- Holds up two of the four legs of a vacuum oven's hot chamber, and leaves a wiring bay above the cabinet's base.
- Datum: middle of the support on the base's top; x along its length, z up.
- Base: 4.5 mm holes on the centre line at x ±60 and ±180.
- Legs: 16 mm across, threaded M6, at x ±108. They stand on a pan whose underside is at z 73.6, and may sit 2 mm off through welding and heat growth. M6 bolts hold them from below, each with a washer 17 mm across and 3 mm thick, as the bolt's head alone would pull through a hole with that much room.
- Load: allow 400 N on one leg when the door hangs open.
- Passing through: wires in a grommet (16 mm hole) at x 0, z 18; a capillary in an 8 mm grommet hole at x 108, z 53; cooling air for the bay.
- M4 studs for cable clips: x ±165, z 45.
- The cabinet's bottom flanges leave 400 mm of length.
- One design serves front and rear, turned round. 800 a year.

Two legs need a bridge 73.6 mm high that wires and air can still cross. I fold it as a C from 1.52 mm galvanised sheet: a lower flange for the base, an upper one for the legs, and one web between them. The open side lets a spanner reach the leg bolts, which a closed tube would hide. Laser and brake need no special tooling for 800 a year, and the zinc saves a coat of paint.

The leg holes are 10 mm for M6, so each leg can sit 2 mm off in any direction. The lower flange has 3.3 mm holes, in which 4.2 mm tapping screws cut their own thread from below.

Two windows of 60 x 44 mm let air through the web. They stand 14 mm clear of the wires' hole in the middle, and they end at x 82, so beside the legs, at x ±108, the web loses no more than the 8 mm capillary hole. At 396 mm the channel has 2 mm of room at each end.

The model, in build123d:

```python
"""Support. Channel across the base that carries two of the chamber's legs."""

from build123d import *

COVER_T = 1.21
SHEET, SHEET_R = 1.52, 1.52  # 16 gauge sheet and its inside bend radius
FLOAT = {4: 7, 5: 8.5, 6: 10, 8: 12}  # where the cabinet is screwed to the chamber: room for welding errors and growth with heat
PILOT = 3.3  # for 4.2 tapping screws
CAB_W = 432
CAB_H = 498
FOOT_H = 15
DECK_Z = FOOT_H + SHEET  # top of the base
TOP_Z = DECK_Z + CAB_H
AXIS_Z = TOP_Z - CAB_W / 2
BORE = 304.8
WALL = 4.76
HALF = BORE / 2 + WALL
LEG_H = 50
LEG_X = 108
SUPPORT_L, SUPPORT_W = 396, 30
PAN_Z = AXIS_Z - HALF - LEG_H  # top of the pan that carries the wool over the wiring bay
SUPPORT_H = PAN_Z - COVER_T - DECK_Z
SUPPORT_SCREW_X = (-180, -60, 60, 180)
AIRWAY_X, AIRWAY_W, AIRWAY_H, AIRWAY_R = 52, 60, 44, 8  # windows in the supports air the bay behind the controls
GROMMET_HOLE = 16
CAPILLARY_HOLE = 8
TRUNK_H = 18  # where the wires pass the supports
DIAL_X = 128
CAPILLARY_D = 2.5
CAPILLARY_LEAD = 10
CAPILLARY_CLIP_T = 0.4
STANDOFF_L = 20
CLIP_OFFSET = 11
RISER_X, RISER_H = 176, 45  # clips on the supports hold the heaters' leads under the wool's channels
CAPILLARY_X, CAPILLARY_Z = DIAL_X - 2 * CAPILLARY_LEAD, PAN_Z - STANDOFF_L - CAPILLARY_CLIP_T - CAPILLARY_D / 2
SIDES = (-1, 1)


def folded(points, thick, radius):
    """Section of bent stock: one face runs through the points, and the metal lies to its left."""
    path = [Vector(*p) for p in points]
    left = [(b - a).normalized().rotate(Axis.Z, 90) for a, b in zip(path, path[1:])]
    mitres = [left[0], *((a + b) / (1 + a.dot(b)) for a, b in zip(left, left[1:])), left[-1]]
    back = [p + m * thick for p, m in zip(path, mitres)]
    section = Face(Wire.make_polygon(path + back[::-1]))
    for p, q, a, b in zip(path[1:], back[1:], left, left[1:]):
        outer, inner = (p, q) if a.cross(b).Z > 0 else (q, p)
        for corner, r in ((outer, radius + thick), (inner, radius)):
            section = section.fillet_2d(r, [section.vertices().sort_by_distance(corner)[0]])
    return section


RISER_STUDS = [(s * (RISER_X - CLIP_OFFSET), RISER_H) for s in SIDES]

half = SUPPORT_W / 2
section = folded([(-half, 0), (half, 0), (half, SUPPORT_H), (-half, SUPPORT_H)], SHEET, SHEET_R)
with BuildPart() as support:
    extrude(Plane.YZ * section, SUPPORT_L / 2, both=True)
    with BuildSketch():
        with Locations(*[(x, 0) for x in SUPPORT_SCREW_X]):
            Circle(PILOT / 2)
    with BuildSketch(Plane.XY.offset(SUPPORT_H - SHEET)):
        with GridLocations(2 * LEG_X, 0, 2, 1):
            Circle(FLOAT[6] / 2)
    with BuildSketch(Plane.XZ.offset(-half)):
        with Locations((0, TRUNK_H)):
            Circle(GROMMET_HOLE / 2)
        with Locations((CAPILLARY_X, CAPILLARY_Z - DECK_Z)):
            Circle(CAPILLARY_HOLE / 2)
        with Locations(*RISER_STUDS):
            Circle(2)
        with Locations(*[(s * AIRWAY_X, SUPPORT_H / 2) for s in SIDES]):
            RectangleRounded(AIRWAY_W, AIRWAY_H, AIRWAY_R)
    extrude(amount=SHEET, mode=Mode.SUBTRACT)

result = support.part
```
